A steel tube, 40 mm outside and 36 mm inside, works as a link in a balanced arm. Partway along it a crank must be pinned to its side. This part gives the crank's pin something to screw into.

Requirements, measured from the tube's axis toward the crank:
- The pin is a shoulder screw: 12 mm shoulder, M10 thread 16 mm long. The shoulder ends 24 mm out.
- A collar of 17 mm outside diameter bears on the part there.
- The crank's face is 25 mm out and must not be touched.
- The pin's bearings are centred 36 mm out and load it with up to 0.9 kN along the tube.
- The tube may be drilled through both walls to suit, and the shop can weld.
- 200 a year, painted with the link.

A nut welded to one thin wall would let the pin rock, so this boss goes right through the tube and is welded in at both walls. It is turned from 24 mm S235 bar, which welds to the tube without fuss.

The face stands 24 mm from the axis, where the screw's shoulder ends, and leaves 1 mm to the crank. The other end stands 2.5 mm proud of the tube, enough of a step for a weld bead. That makes 46.5 mm in all.

The 24 mm diameter gives the 17 mm collar a full seat and leaves 7 mm of steel round the M10 thread. At the tube's wall, 0.9 kN acts on a 16 mm lever: 14.4 N m over 1,316 mm³ is 11 MPa. The thread runs right through, so the tap has no blind end.

The part in CadQuery (millimetres):

```python
"""Link boss."""

import cadquery as cq

LEAD_IN = 0.5  # chamfer on seats and shaft ends

result = (
    cq.Workplane("XY")
    .workplane(offset=-22.5)
    .circle(24 / 2)
    .extrude(24 + 22.5)
    .faces("<Z or >Z")
    .edges()
    .chamfer(LEAD_IN)
    .faces(">Z")
    .workplane()
    .hole(10)
)
```
